- Column of a 3 kW laser welding head, between the fibre's socket and the mirror box; it guides a sliding lens cell.
- Datum: the beam's axis on the mirror box; heights from there.
- Mirror box: four M3 threads at (±12, ±19), reachable only from above; the beam needs 26 mm.
- Lens cell: 36 mm across, from 33 to 69 mm high, set up or down by 3 mm; an M4 screw at 42 mm, on the +y side, draws it against the wall.
- Fibre socket at 102 mm: flange 48 mm square, spigot 36 mm, four M3 x 16 at (±19, ±19) through 6 mm.
- Plug box on the -y side: two M3 at 43 and 53 mm.
- Cooling water by two M5 hose fittings.
- Dust on the lens ruins it. 300 a year.

One 36 mm bore, 73 mm deep, centres both the fibre socket and the lens cell, so fibre and lens stay in line without adjustment. The body round it is a block of 6061, 48 x 48 x 102 mm, milled and bored; aluminium carries the heat to the water.

The bore ends 29 mm above the mirror box, which leaves the cell 1 mm at its lowest setting. Below it only the 26 mm beam hole goes on. In that solid foot the water passes in a straight 4.2 mm drilling, beside the beam and under the lens, threaded M5 at both ends.

The lower screws drop in from above through 7 mm channels in the corners. They miss the bore by 1 mm, so their place is tight. Niches in the edges lay their heads bare, and open the ends of the socket's threads above. A slot of 4.5 x 10.5 mm in one 6 mm wall lets the focus screw travel.

The part in CadQuery (millimetres):

```python
"""Collimator body. Cooled by a drilled passage under the lens. The brief's datum, the beam's axis on the mirror box, is at (215, 56, -30) here."""

import cadquery as cq

LEAD = 0.8  # lead-in of seats and spigots
FIBRE_X = 215
FIBRE_Y = 56
MIRROR_BOX = ((116, 245), (29, 80), (-94, -30))
COLUMN_SIDE = 48
COLUMN_TOP = 72
NICHE_DEPTH = 10
NICHES = ((5.5, -25, -11), (16.5, 54, 66))
COLLIMATOR_Z = 20
FOCUS_SLIDE_D, FOCUS_SKIRT, FOCUS_SET = 36, 17, 3  # the collimating lens slides 3 each way, which moves the focus by 12
APERTURE = 26
PITCH = {3: 0.5, 4: 0.7, 5: 0.8, 6: 1, 8: 1.25, 10: 1.5, 12: 1.75, 16: 2, 20: 2.5, 22: 1.5, 32: 1.5}
CLEAR = {3: 3.4, 4: 4.5, 5: 5.5, 6: 6.6, 8: 9, 10: 11, 12: 13.5, 16: 17.5}

BOX_Z1 = MIRROR_BOX[2][1]
FOCUS_FLOOR = COLLIMATOR_Z - FOCUS_SKIRT - FOCUS_SET - 1
WALL = (COLUMN_SIDE - FOCUS_SLIDE_D) / 2
BACK = FIBRE_Y + COLUMN_SIDE / 2
FRONT = FIBRE_Y - COLUMN_SIDE / 2

# Column, with the aperture and the seat of the focus slide
column = (
    cq.Workplane("XY", origin=(FIBRE_X, FIBRE_Y, BOX_Z1))
    .rect(COLUMN_SIDE, COLUMN_SIDE)
    .extrude(COLUMN_TOP - BOX_Z1)
    .faces(">Z").workplane()
    .hole(APERTURE)
    .faces(">Z").workplane()
    .hole(FOCUS_SLIDE_D, COLUMN_TOP - FOCUS_FLOOR)
    .faces(">Z").edges("%CIRCLE")
    .chamfer(LEAD)
)

# Column screws, sunk from the top, and taps of the fibre screws
column = (
    column.faces(">Z").workplane()
    .rect(2 * 12, 2 * 19, forConstruction=True).vertices()
    .cboreHole(CLEAR[3], 7, COLUMN_TOP - NICHES[0][1])
    .faces(">Z").workplane()
    .rect(2 * 19, 2 * 19, forConstruction=True).vertices()
    .hole(3, 8)
)

# Taps of the plug box screws
plug_box_taps = (
    cq.Workplane("XZ", origin=(FIBRE_X, FRONT, 0))
    .pushPoints([(0, 13), (0, 23)])
    .circle(3 / 2)
    .extrude(-(WALL + 0.5))
)

# Slot of the focus screw
focus_slot = (
    cq.Workplane("XZ", origin=(FIBRE_X, BACK, COLLIMATOR_Z - 8))
    .slot2D(2 * FOCUS_SET + CLEAR[4], CLEAR[4], 90)
    .extrude(WALL + 1)
)
column = column.cut(plug_box_taps).cut(focus_slot)

# Niches in the column's edges
edge = COLUMN_SIDE / 2 + 4
for start, low, high in NICHES:
    niche = (
        cq.Workplane("XZ", origin=(FIBRE_X, BACK, (low + high) / 2))
        .pushPoints([(side * (edge + start) / 2, 0) for side in (1, -1)])
        .rect(edge - start, high - low)
        .extrude(NICHE_DEPTH)
        .edges("|Y").fillet(3.2)
    )
    column = column.cut(niche).cut(niche.translate((0, NICHE_DEPTH - COLUMN_SIDE, 0)))

# A passage along Y, drilled from a port at each end
water_plane = cq.Workplane("XZ", origin=(FIBRE_X + 19.5, BACK, -5.5))
passage = water_plane.circle((5 - PITCH[5]) / 2).extrude(COLUMN_SIDE)
port = water_plane.circle(5 / 2).extrude(6)

result = column.cut(passage).cut(port).cut(port.translate((0, 6 - COLUMN_SIDE, 0)))
```
